The rotating turret of an outdoor robot needs a weatherproof hood over its shoulder drive, belt and circuit board. Fifty a year.

Datum: the turret's axis and the underside of its base plate; x forward, y left. The plate is 139.6 x 90.6 mm, 10 mm thick, from x = -76.3 to 63.3, with eight tapped M3 holes in its edges at 4.5 mm height: at x = -25, 9 and 43 on the right, at x = -50 on the left, and at y = -32 and 32 on both front and rear. The fixed plinth lies 1 mm below.

The shoulder housing, 80 mm wide with a round top, sticks out to the left at x = 15, its axis 47 mm up. The arm swings past at y = 50. A 26 mm motor sticks out to the right at x = -48.9, 27.5 mm up; its separate cap has a 48 mm flange with three 2.2 mm tapping screws on a 40 mm circle, in front of, above and behind the motor. A camera sits on the front, 45 mm up, held by four M3 screws spaced 38 x 54 mm, and its cable passes inside.

The hood must lift off with the drive in place. Joints may be sealed with a soft sealant. IP65.

The housing and the motor both stick out sideways, so a closed box could never be fitted. Both openings therefore run down to the lower edge as slots, 80.4 and 27 mm wide with round tops, and the hood drops straight over the drive.

It is a shell of 145 x 96 mm, 91 mm high, with 2.5 mm walls. It fits round the base plate with 0.2 mm of play and is screwed through its sides by eight M3 screws. Its left side lies at y = 48, which leaves the arm 2 mm. The top is set by the housing, which reaches 87 mm.

Inside stand four 9 mm bosses for heat-set M3 inserts, as the camera may come off often, and three 6 mm bosses for the cap's tapping screws. A 5 mm hole passes the camera's cable.

For 50 a year it is sintered in PA12: bosses and rounded edges need no tooling. Below the motor its slot stays open down to the plate: the cap's flange covers that opening, and sealant fills the 2.7 mm between the flange and the plate's edge. Sealant also closes the housing's slot and the lower edge.

The model, in CadQuery:

```python
"""Shoulder cover. x and y count from the turret's axis, z from the floor: the base plate's underside lies at z = 209."""

import math
import cadquery as cq

CLEAR = {2: 2.4, 2.5: 2.9, 3: 3.4, 4: 4.5, 5: 5.5, 6: 6.6, 8: 9}
BEZEL_HOLES = (38, 54)
BASE_BOTTOM = 209
COVER_REAR, COVER_FRONT, COVER_HALF, COVER_TOP, COVER_WALL, COVER_R = -79, 66, 48, 300, 2.5, 10
COVER_SCREW_Z = 213.5
TURRET_CAMERA_Z = 254
SHOULDER_X, SHOULDER_Z, BARREL_D = 15, 256, 80
BELT_PITCH = 3
BELT_TEETH = 75
BIG_PULLEY = 40
SMALL_PULLEY = 20
MOTOR_BELOW = 17
CAP_PCD = 40
SIDES = (-1, 1)


def polar(radius, degrees):
    return radius * math.cos(math.radians(degrees)), radius * math.sin(math.radians(degrees))


def pitch_radius(pitch, teeth):
    return pitch * teeth / (2 * math.pi)


def belt_centres(pitch, big, small, teeth):
    """The distance between two wheels that a belt of so many teeth fits."""
    step = pitch_radius(pitch, big - small)
    centres = pitch * (teeth - (big + small) / 2) / 2
    for _ in range(8):
        slant = math.asin(step / centres)
        centres = (pitch * (teeth - (big + small) / 2) / 2 - slant * step) / math.cos(slant)
    return centres


BELT_L = belt_centres(BELT_PITCH, BIG_PULLEY, SMALL_PULLEY, BELT_TEETH)
SHOULDER_MOTOR = (SHOULDER_X - polar(BELT_L, MOTOR_BELOW)[0], SHOULDER_Z - polar(BELT_L, MOTOR_BELOW)[1])
CAP_SCREWS = [polar(CAP_PCD / 2, angle) for angle in (0, 90, 180)]
TURRET_BEZEL = (COVER_FRONT, 0, TURRET_CAMERA_Z)
MOTOR_CAP = (SHOULDER_MOTOR[0], -COVER_HALF, SHOULDER_MOTOR[1])


def shell(inset):
    return (
        cq.Workplane("XY", origin=((COVER_REAR + COVER_FRONT) / 2, 0, BASE_BOTTOM))
        .rect(COVER_FRONT - COVER_REAR - 2 * inset, 2 * (COVER_HALF - inset))
        .extrude(COVER_TOP - inset - BASE_BOTTOM)
        .edges("|Z")
        .fillet(COVER_R - inset)
        .faces(">Z")
        .edges()
        .fillet(COVER_R - inset - 0.5)
    )


def slot(x, z, d, y, depth):
    """An opening with a round top, cut from y toward -y."""
    return (
        cq.Workplane("XZ", origin=(x, y, 0))
        .moveTo(-d / 2, 0)
        .lineTo(-d / 2, z)
        .threePointArc((0, z + d / 2), (d / 2, z))
        .lineTo(d / 2, 0)
        .close()
        .extrude(depth)
    )


def posts(plane, origin, points, d, start, end):
    """Round posts between two levels of a plane."""
    return (
        cq.Workplane(plane, origin=origin)
        .workplane(offset=start)
        .pushPoints(points)
        .circle(d / 2)
        .extrude(end - start)
    )


BEZEL_SCREWS = [(i * BEZEL_HOLES[0] / 2, j * BEZEL_HOLES[1] / 2) for i in SIDES for j in SIDES]
END_SCREWS = [(s * 32, COVER_SCREW_Z) for s in SIDES]

cover = (
    shell(0)
    .cut(shell(COVER_WALL))
    .union(posts("YZ", TURRET_BEZEL, BEZEL_SCREWS, 9, -7, -1))
    .union(posts("XZ", MOTOR_CAP, CAP_SCREWS, 6, -8.5, -1))
    .cut(slot(SHOULDER_X, SHOULDER_Z, BARREL_D + 0.4, COVER_HALF, 7))
    .cut(slot(*SHOULDER_MOTOR, 27, 4 - COVER_HALF, 4))
    .cut(posts("YZ", TURRET_BEZEL, BEZEL_SCREWS, 4, -7, 0))  # M3 inserts
    .cut(posts("XZ", MOTOR_CAP, CAP_SCREWS, 1.7, -8.5, 0))
    .cut(posts("YZ", TURRET_BEZEL, [(0, 0)], 5, -COVER_WALL, 0))
    .cut(posts("XZ", (0, -COVER_HALF, 0), [(x, COVER_SCREW_Z) for x in (-25, 9, 43)], CLEAR[3], -COVER_WALL, 0))
    .cut(posts("XZ", (0, COVER_HALF, 0), [(-50, COVER_SCREW_Z)], CLEAR[3], 0, COVER_WALL))
    .cut(posts("YZ", (COVER_FRONT, 0, 0), END_SCREWS, CLEAR[3], -COVER_WALL, 0))
    .cut(posts("YZ", (COVER_REAR, 0, 0), END_SCREWS, CLEAR[3], 0, COVER_WALL))
)

result = cover
```
